Each jaw of a robot's claw has two 4 mm steel side plates with inner faces 49.5 mm apart, and this part joins them at two places, through 4.5 mm holes countersunk for M4. At one of the places it is also the pivot for a 6 mm thick stainless link with a 12 mm bore, which sits 27 mm from one plate and 22.5 mm from the other and pushes with up to 1.25 kN while it swings through less than a quarter turn. The claw works in rain and dirt, and at four to a robot, 80 are needed a year.

The link loads the part like a short beam: 1,250 × 27 × 22.5 / 49.5 = 15.3 N·m. A solid 11.94 mm rod has a modulus of 167 mm³, so the stress is 92 MPa, under half the yield of 304 stainless steel.

The diameter gives the link 0.06 mm of play in its bore. Using the same part at the second place saves a drawing and a set-up.

The length of 49.5 mm sets the gap between the plates, so the part is turned to length with both ends square. Each end has an M4 thread 10 mm deep. With the drill's run-out the holes end 12 mm in, which leaves solid metal under the link.

Stainless steel needs no coating, which the link would wear off. Against a stainless link it can gall, so the pivot has to be greased at assembly and in service.

The model, in CadQuery:

```python
"""Jaw spacer."""

import cadquery as cq

JAW_T = 4
JAW_OUT = 31
JAW_IN = 26.5


def tapped(part, face, d, depth):
    """Blind threads, with the tap drill's hole three pitches deeper."""
    pitch = {3: 0.5, 4: 0.7, 5: 0.8, 6: 1, 8: 1.25}[d]
    part = part.faces(face).workplane().hole(d, depth)
    return part.faces(face).workplane().hole(d - pitch, depth + 3 * pitch)


d = 11.94
length = JAW_OUT + JAW_IN - 2 * JAW_T

spacer = cq.Workplane("XY").circle(d / 2).extrude(length)
spacer = tapped(spacer, "<Z", 4, 10)
spacer = tapped(spacer, ">Z", 4, 10)

result = spacer
```
